A hatch in a truck's arm needs something to lie on and screw to. That is this part; two per truck, 240 a year.

Take the centre of the hatch as datum, y along the arm. The deck around it is 15 thick with an opening of 345 x 810. The hatch fills the opening flush and is held by six countersunk M8 screws at x = ±157 and y = -390, 0 and 390. Your part is welded under the deck.

Two cross walls below, each 15 thick, are notched for it, 396 wide and 10 deep. They stand at y = -420 to -405 and y = -25 to -10.

The opening weakens the top of the arm's box section, and your part should give some of that back. A fitter must still reach a steering drive and cables through it. A pack's bearer may stand on the hatch with 11 kN.

I use one flat plate, 395 x 840 x 10, laser-cut in S355. It fits the notches in the cross walls and reaches under the deck by 25 mm at the sides and 15 at the ends, which gives the weld its place.

Two windows of 250 x 280 let a fitter's arms through. Between them stays a bridge of 110 mm. It lies on the second cross wall and carries the middle pair of screws, so the hatch is held up at mid-length as well.

Beside the windows two strips of 72.5 x 10 run the whole length. They give back 1,450 mm² of the 5,175 that the opening takes from the deck. The window corners have 40 mm radii, because these strips work with the arm.

The six holes are tapped M8 straight into the 10 mm plate, 1.25 diameters of thread, so no nuts are needed below.

CAD program (build123d, mm):

```python
"""Deck frame. It closes the arm's box section under the hatch."""

from build123d import *

DECK_FRAME = (395, 840, 10)
DECK_HATCH_SCREWS = [(x, y) for x in (-157, 157) for y in (-390, 0, 390)]


def holes(d, points):
    with Locations(*points):
        Circle(d / 2, mode=Mode.SUBTRACT)


def window(at, size, r):
    with Locations(at):
        RectangleRounded(*size, r, mode=Mode.SUBTRACT)


with BuildPart() as frame:
    with BuildSketch():
        Rectangle(*DECK_FRAME[:2])
        for y in (-195, 195):
            window((0, y), (250, 280), 40)
        holes(8, DECK_HATCH_SCREWS)
    extrude(amount=DECK_FRAME[2])

result = frame.part
```
